Two stainless rods, 6 mm thick, hang down into molten aluminium and sense its level with 24 V. Each must be insulated from the other and from the steel arm that carries them, just above the melt, in radiant heat and spray.

The arm offers a flat steel pad. Taking the pad's face and the midline between the rods as datum, the rods run parallel, 15 mm to each side and 9 mm off the pad. Two M4 screws enter the arm 7 mm in front of the midline, 30 mm apart along the rods. They run in steel sleeves, 6 mm outside and 12.5 mm long under an 8 mm collar. Each rod is gripped by a metal barrel, 12 mm thick and 16 mm long, which stands square to the pad; the rod crosses it 11 mm from its outer end. 200 sets a year.

The insulator has to stand heat that softens most plastics, and spray must not soak in or stick. PTFE does both, up to 260 °C. It creeps under pressure, though, so no screw may clamp it hard; the steel sleeves and metal barrels take those forces.

The block is milled from plate, 48 mm wide and 44 mm along the rods. It is 20 mm thick: a rod 9 mm off the pad and 11 mm inside its barrel puts the barrel's end flush with the face. Barrel holes are 16 mm deep, which leaves 4 mm of PTFE between live metal and the arm.

The rods slide in 6.1 mm holes through the full length, so the block guides them while the barrels grip. The screw holes are 6 mm for the sleeves, sunk 7.5 mm for the heads. About 2 mm of PTFE remains between the front rod and the sleeves, enough for 24 V. The temperature at the block still has to be measured. If it passes 260 °C, the block needs a heat shield, since overheated PTFE gives off toxic fumes.

CAD program (FreeCAD, mm):

```python
"""Probe block.

The pad's face lies at x = -43, and the block stands off it toward -x. The midline between the rods lies at z = 246,
with z toward the front. y runs up along the rods; the block's middle is at y = -356.
"""

import FreeCAD as App
import Part
from FreeCAD import Vector

UP = Vector(0, 1, 0)
LEFT = Vector(-1, 0, 0)


def lifted(holes, way, by):
    """The same places, moved out along each hole's axis."""
    return [hole + way * by for hole in holes]


TUBE_WIDE = 80
TUBE_THICK = 40
TUBE_REAR = 226
TUBE_MIDDLE = TUBE_REAR + TUBE_THICK / 2
BLOCK_Y = -356
BLOCK_LONG = 44
BLOCK_WIDE = 48
BLOCK_FACE = -63
BLOCK_CORNER = 1.5
PAD_THICK = 3
BLOCK_SCREWS = [Vector(-TUBE_WIDE / 2, BLOCK_Y + side * 15, 253) for side in (-1, 1)]  # M4
BLOCK_BACK = -TUBE_WIDE / 2 - PAD_THICK
BLOCK_SINK = (8.5, 7.5)
SLEEVE_HOLE = 6
PROBE_D = 6
PROBE_TOP = -213
PROBES = [Vector(-52, PROBE_TOP, TUBE_MIDDLE + side * 15) for side in (-1, 1)]
PROBE_CLAMPS = [Vector(BLOCK_FACE, BLOCK_Y, probe.z) for probe in PROBES]  # the barrels' outer ends
BARREL_D = 12
BARREL_LONG = 16


def drill(shape, holes, way, d, depth):
    return shape.cut([Part.makeCylinder(d / 2, depth, hole, way * -1) for hole in holes])


def slab(x, y, z):
    """A block between two limits on each axis."""
    return Part.makeBox(x[1] - x[0], y[1] - y[0], z[1] - z[0], Vector(x[0], y[0], z[0]))


BLOCK_HOLES = lifted(BLOCK_SCREWS, LEFT, -TUBE_WIDE / 2 - BLOCK_FACE)
PROBE_HOLES = lifted(PROBES, UP, BLOCK_Y + BLOCK_LONG / 2 - PROBE_TOP)

block = slab(
    (BLOCK_FACE, BLOCK_BACK),
    (BLOCK_Y - BLOCK_LONG / 2, BLOCK_Y + BLOCK_LONG / 2),
    (TUBE_MIDDLE - BLOCK_WIDE / 2, TUBE_MIDDLE + BLOCK_WIDE / 2),
)
block = block.makeFillet(BLOCK_CORNER, [e for e in block.Edges if e.BoundBox.XLength > 1])
block = drill(block, PROBE_HOLES, UP, PROBE_D + 0.1, BLOCK_LONG)
block = drill(block, BLOCK_HOLES, LEFT, SLEEVE_HOLE, BLOCK_BACK - BLOCK_FACE)
block = drill(block, BLOCK_HOLES, LEFT, *BLOCK_SINK)
block = drill(block, PROBE_CLAMPS, LEFT, BARREL_D, BARREL_LONG)

result = block
Part.show(result)
```
